A blower and its drives stand on the front end of a machine's base and need a housing. You do the front and both sides in one; lid and back panel will be fitted to your edges.

Datum: the base's front end, its centre line, the floor; left and right are as seen from the front. The base is 850 wide and 85 high. M4 nuts sit in both its sides, 65 up, at 50, 215 and 380 from the front, behind 3 mm foam tape. The back panel stands at 424. The blower reaches 348 up, at 195 from the front.

Openings: fresh air for 4.9 m³/min at the front; a 120 fan on the left, centred 140 back and 230 up; a cable gland about 22 across on the left, 320 back and 115 up; a 45 exhaust pipe at the front, 10 to the right and 48 up.

Fan, gland and pipe stay on the base when the housing is lifted straight off. Fan and gland sit on an upright plate, 3 inside the base's left side, which covers at least 25 all round the gland's axis. The fan's blades turn 11 inside that side. No fingers inside. 30 a year.

Lifting straight off decides the openings. Whatever stays behind must leave through the bottom edge, so the gland gets a notch 28 wide, open below. The plate that carries the gland closes it to fingers. The lower edge lies at 45, almost at the exhaust pipe's axis, so the pipe needs only a half-round notch of 49.

The wall is one U of 2 mm aluminium 5052, cut by laser and bent at two corners, 858 wide and 429 deep. Its sides stand 2 clear of the base and squeeze the foam to that. The top edge falls from 426 at the back at 8 degrees, and still passes well above the blower.

Sixteen upright slots of 160 x 8 let the air in. Together they have 0.020 m², so 4.9 m³/min enters at about 4 m/s. Nine slots of 88 x 6, 10 apart from middle to middle, lie in front of the fan. At 8 wide a slot still lets a fingertip in, and ISO 13857 asks for 20 mm from it to anything that moves. Nothing moves that near behind the front, but the fan's blades turn only 15 behind the wall's outer face, so slots of 8 would miss by 5 there. For 6 wide 10 mm is enough, and the nine have only 3% less area than seven of 88 x 8 in the same width. Three 4.5 holes a side take the screws.

The model, in CadQuery:

```python
"""Hood wall. x runs to the right as seen from the front, y to the rear, z up from the floor; the base's front end is at y = -1540."""

import math
import cadquery as cq

CLEAR = {3: 3.4, 4: 4.5, 5: 5.5, 6: 6.6, 8: 9, 10: 11, 12: 13.5}
FIT_GAP = 2
HALF = 425
HOOD_T = 2
HOOD_REAR = -1116
HOOD_FRONT = -1545
HOOD_LOW = 45
HOOD_HIGH = 426
HOOD_SLOPE = 8
HOOD_HALF = HALF + FIT_GAP
HOOD_NOTCH = 28
HOOD_SCREW_YS = (-1490, -1325, -1160)
HOOD_SCREW_Z = 65
HOOD_GLAND = (-1220, 115)
FAN_AT = (-1400, 230)
PORT_Z = 48
VALVE_X = 10
EXHAUST_D = 45


def hood_height(y):
    return HOOD_HIGH - (HOOD_REAR - y) * math.tan(math.radians(HOOD_SLOPE))


side, corner = HOOD_HALF + HOOD_T, HOOD_FRONT + 2 * HOOD_T

wall = (
    cq.Workplane("XY", origin=(0, HOOD_FRONT, HOOD_LOW))
    .box(2 * side, HOOD_REAR - HOOD_FRONT, HOOD_HIGH - HOOD_LOW, centered=(True, False, False))
    .edges("|Z and <Y")
    .fillet(2 * HOOD_T)
    .faces("<Z or >Z or >Y")
    .shell(-HOOD_T)
)

slope = (
    cq.Workplane("YZ")
    .polyline([
        (HOOD_REAR, HOOD_HIGH),
        (corner, hood_height(corner)),
        (corner, hood_height(HOOD_FRONT)),
        (HOOD_FRONT, hood_height(HOOD_FRONT)),
        (HOOD_FRONT, HOOD_HIGH),
    ])
    .close()
    .extrude(side, both=True)
)
screws = (
    cq.Workplane("YZ")
    .pushPoints([(y, HOOD_SCREW_Z) for y in HOOD_SCREW_YS])
    .circle(CLEAR[4] / 2)
    .extrude(side, both=True)
)
wall = wall.cut(slope).cut(screws)

# air intake
intake = (
    cq.Workplane("XZ", origin=(0, HOOD_FRONT, 220))
    .rarray(28, 1, 16, 1)
    .slot2D(160, 8, 90)
    .extrude(-HOOD_T)
)
exhaust = (
    cq.Workplane("XZ", origin=(VALVE_X, HOOD_FRONT, PORT_Z))
    .circle(EXHAUST_D / 2 + 2)
    .extrude(-HOOD_T)
)
wall = wall.cut(intake).cut(exhaust)

fan = (
    cq.Workplane("YZ", origin=(-side, *FAN_AT))
    .rarray(10, 1, 9, 1)
    .slot2D(88, 6, 90)  # no wider: the fan's blades turn 15 behind the outer face
    .extrude(HOOD_T)
)
gland = (
    cq.Workplane("YZ", origin=(-side, HOOD_GLAND[0], HOOD_LOW))
    .slot2D(2 * (HOOD_GLAND[1] - HOOD_LOW) + HOOD_NOTCH, HOOD_NOTCH, 90)
    .extrude(HOOD_T)
)
wall = wall.cut(fan).cut(gland)

result = wall
```
